A small indoor robot car runs on wheels with nine free rollers each. This part forms one side of such a wheel. The same part, turned over, must form the other side, meeting it at the wheel's mid-plane.

Datum: wheel axis z, mid-plane z = 0, this part on +z.
- Roller pins: 2 mm across, 30 mm long, every 40°. Their middles lie at radius 24.3 mm; the one at +x leans 45° from z toward +y.
- Roller sleeves: 24.8 mm long, centred on the pins. The barrels on them are 24.4 mm long, 11.4 mm across in the middle and 8.4 mm at the ends. Pins go in by hand and must stay at their angle while rollers are slid on.
- Rollers touch the floor on a 60 mm circle; nothing else may.
- Hub: radius 14 mm from z = 2 to 14.2, with an 8.4 mm boss through the middle and five 2.2 mm screws at radius 7.5 mm, the first at +x.
- Load: 4 N on one roller; 0.08 N m drive torque.
- 8,000 a year.

Nine angled seats on a solid, hollowed body suit a moulding, and 8,000 a year pays for the tool. ABS is tough enough for 4 N and takes the pinch of the pins.

Each pin end lies in a drop-shaped lobe. Its pocket opens toward the mid-plane, so the mould draws straight and the second flange shuts the pin in. The pocket is 1.94 mm wide for a 2 mm pin, with a flared mouth, and therefore holds the pin at 45° during assembly. The lobe faces stand 12.65 mm from the roller's middle, leaving the sleeve 0.25 mm at each end. The lobes reach 29.3 mm radius, inside the 30 mm rolling circle.

A cup with a 2 mm floor and 2 mm wall takes the hub. A peg at +36° and a hole at −36° swap places when the part is turned over, so two identical flanges locate each other. Corings in the lobes keep the walls even.

CAD program (CadQuery, mm):

```python
"""Left flange."""

import math
import cadquery as cq

WHEEL_R = 30
ROLLERS = 9
ROLLER_ANGLE = 45
ROLLER_CIRCLE = 24.3
PIN_D, PIN_L, PIN_PLAY = 2, 30, 0.2
PIN_GRIP, PIN_LEAD_IN = 0.06, 0.4  # a pocket is this much narrower than its pin, and flared at its mouth
LOBE_FACE = 12.65  # from the roller's middle, along its pin
LOBE_Z = 9.6  # the underside of the dish's rim, and the mould's parting
LOBE_TIP, LOBE_ROOT = (22.7, 10.2), (15, 13)  # radial, tangential
LOBE_R, LOBE_ROOT_R, HEEL_ROOT_R, LOBE_BLEND = 4.4, 4.2, 1.5, 2
CUP_R, CUP_FLOOR, CUP_WALL = 14.3, 2, 2
CUP_RIM_Z, CREST_R, CREST_Z, DISH_R = 14.2, 17.8, 15, 23.2
GROOVE_R, GROOVE_Z, HEEL_Z = 21, 12.6, 4  # under the dish
LOBE_CORING = (18.4, 11.4, 7, 3)  # radial, tangential, length, width
DRAFT = 1
SPOKES = 5
HUB_BOSS_D = 8.4
HUB_SCREW_R = 7.5
PEG_D, PEG_R = 2, 11
Z = cq.Vector(0, 0, 1)
LEAN_IN = math.tan(math.radians(DRAFT))


def polar(r, degrees):
    return cq.Vector(r * math.cos(math.radians(degrees)), r * math.sin(math.radians(degrees)), 0)


def roller_place(hand, k=0):
    """z runs along the pin of roller k, x points away from the axle."""
    turn = cq.Location((0, 0, 0), (0, 0, 1), k * 360 / ROLLERS)
    return turn * cq.Location((ROLLER_CIRCLE, 0, 0), (1, 0, 0), -hand * ROLLER_ANGLE)


def roller_radius(s):
    """At s from its middle the roller just reaches the wheel's round outline."""
    side = s * math.sin(math.radians(ROLLER_ANGLE))
    return WHEEL_R - math.hypot(ROLLER_CIRCLE, side)


def space_above(place):
    """A block, larger than the lobes, that stands on the xy plane of a place."""
    size = 3 * WHEEL_R
    return cq.Workplane(cq.Plane(place)).box(size, size, size, centered=(True, True, False))


def flange_lobe(root_r):
    """A drop that carries one end of a pin; its axis lies in the parting."""
    span = cq.Vector(*LOBE_TIP) - cq.Vector(*LOBE_ROOT)
    tip, side = cq.Vector(span.Length, 0, 0), math.degrees(math.acos((root_r - LOBE_R) / span.Length))
    shoulder = tip + polar(LOBE_R, side)
    return (
        cq.Workplane(cq.Plane(cq.Vector(*LOBE_ROOT, LOBE_Z), span, span.cross(Z * -1)))
        .moveTo(-root_r, 0)
        .threePointArc(polar(root_r, (180 + side) / 2), polar(root_r, side))
        .lineTo(shoulder.x, shoulder.y)
        .threePointArc(tip + polar(LOBE_R, side / 2), tip + polar(LOBE_R, 0))
        .close()
        .revolve(360, (0, 0), (1, 0))
    )


def round_the_wheel(shape):
    return cq.Workplane().newObject(
        [shape.val().moved(cq.Location((0, 0, 0), (0, 0, 1), k * 360 / ROLLERS)) for k in range(ROLLERS)]
    )


def flange_cup():
    """The room for the hub."""
    return (
        cq.Workplane("XZ")
        .polyline([
            (0, CUP_FLOOR),
            (CUP_R - LEAN_IN * (CUP_RIM_Z - CUP_FLOOR), CUP_FLOOR),
            (CUP_R, CUP_RIM_Z),
            (CREST_R, CREST_Z),
            (CREST_R + 1, CREST_Z + 1),
            (0, CREST_Z + 1),
        ])
        .close()
        .revolve(360, (0, 0), (0, 1))
    )


def flange_crown():
    """All of a flange that lies above its parting, before it is hollowed."""
    lobe = flange_lobe(LOBE_ROOT_R).intersect(space_above(cq.Location((0, 0, LOBE_Z))))
    return (
        cq.Workplane("XZ")
        .moveTo(0, LOBE_Z)
        .lineTo(0, CREST_Z)
        .lineTo(CREST_R, CREST_Z)
        .radiusArc((CREST_R + 1.8, CREST_Z - 0.9), 2.4)
        .radiusArc((DISH_R, LOBE_Z), 7)
        .close()
        .revolve(360, (0, 0), (0, 1))
        .union(round_the_wheel(lobe))
        .edges("%BSPLINE")
        .fillet(LOBE_BLEND)
    )


def roller_room():
    cone = cq.Solid.makeCone(
        roller_radius(6) + 0.6, roller_radius(LOBE_FACE) + 0.8, LOBE_FACE - 6, cq.Vector(0, 0, 6), Z
    )
    return cq.Workplane(obj=cone.moved(roller_place(1)))


def flange_hollows():
    """All open toward the wheel's middle: room for the rollers' ends, pockets for the pins, and corings that keep the wall even."""
    pin = roller_place(1)
    half, end, flare = (PIN_D - PIN_GRIP) / 2, PIN_L / 2 + PIN_PLAY, 2 * PIN_LEAD_IN
    corners = [
        (pin * cq.Location((0, y, s))).toTuple()[0][1:]
        for y, s in ((0, LOBE_FACE - 1), (0, end), (PIN_D / 2, end))
    ]
    mouth = pin * cq.Location((0, 0, LOBE_FACE + PIN_LEAD_IN))
    slit = (
        cq.Workplane("YZ", origin=(ROLLER_CIRCLE, 0, 0))
        .polyline([*corners, (corners[2][0] + 0.1, HEEL_Z), (corners[0][0], HEEL_Z)])
        .close()
        .extrude(half, both=True)
    )
    # the pin's round seat
    seat = cq.Workplane(cq.Plane(mouth)).circle(half).extrude(end - LOBE_FACE - PIN_LEAD_IN)
    seat_flare = cq.Solid.makeCone(half + flare, half, flare, cq.Vector(0, 0, -flare), Z).moved(mouth)
    slit_flare = (
        cq.Workplane(cq.Plane(mouth * cq.Location((0, 0, 0), (1, 0, 0), -90)))
        .polyline([(half, 0), (half + flare, flare), (-half - flare, flare), (-half, 0)])
        .close()
        .extrude(2 * LOBE_R)
    )
    coring = (
        cq.Workplane("XY", origin=(*LOBE_CORING[:2], HEEL_Z))
        .slot2D(*LOBE_CORING[2:])
        .extrude(GROOVE_Z - 0.8 - HEEL_Z, taper=DRAFT)
    )
    room = roller_room().union(slit).union(seat).union(seat_flare).union(slit_flare).union(coring)
    groove = (
        cq.Workplane("XZ")
        .polyline([
            (0, -1),
            (GROOVE_R + 0.3, -1),
            (GROOVE_R, LOBE_Z + 0.4),
            (CREST_R + 0.4, GROOVE_Z),
            (0, GROOVE_Z),
        ])
        .close()
        .revolve(360, (0, 0), (0, 1))
        .cut(flange_barrel())
    )
    return round_the_wheel(room).add(groove)


def flange_barrel():
    wall, top = CUP_R + CUP_WALL, CREST_Z - 2
    return cq.Workplane(obj=cq.Solid.makeCone(wall - LEAN_IN * top, wall, top))


def make_left_flange():
    """Two of one hand close on each other at z = 0; front left and rear right wheel."""
    heel = (
        flange_lobe(HEEL_ROOT_R)
        .cut(space_above(cq.Location((0, 0, LOBE_Z))))
        .intersect(space_above(roller_place(1) * cq.Location((0, 0, LOBE_FACE))))
    )
    holes = (
        cq.Workplane("XY")
        .circle(HUB_BOSS_D / 2 + 0.1)
        .polarArray(HUB_SCREW_R, 0, 360, SPOKES)
        .circle(1.2)
        .pushPoints([polar(PEG_R, -180 / SPOKES)])
        .circle(PEG_D / 2 + 0.1)
        .extrude(CUP_FLOOR)
    )
    peg_l = CUP_FLOOR - 0.4
    peg = cq.Solid.makeCone(  # clocks the other flange
        PEG_D / 2 - 0.15, PEG_D / 2, peg_l, polar(PEG_R, 180 / SPOKES) - Z * peg_l, Z
    )
    return (
        flange_crown()
        .union(round_the_wheel(heel))
        .union(flange_barrel())
        .cut(flange_hollows())
        .cut(flange_cup())
        .cut(holes)
        .union(peg)
    )


result = make_left_flange()
```
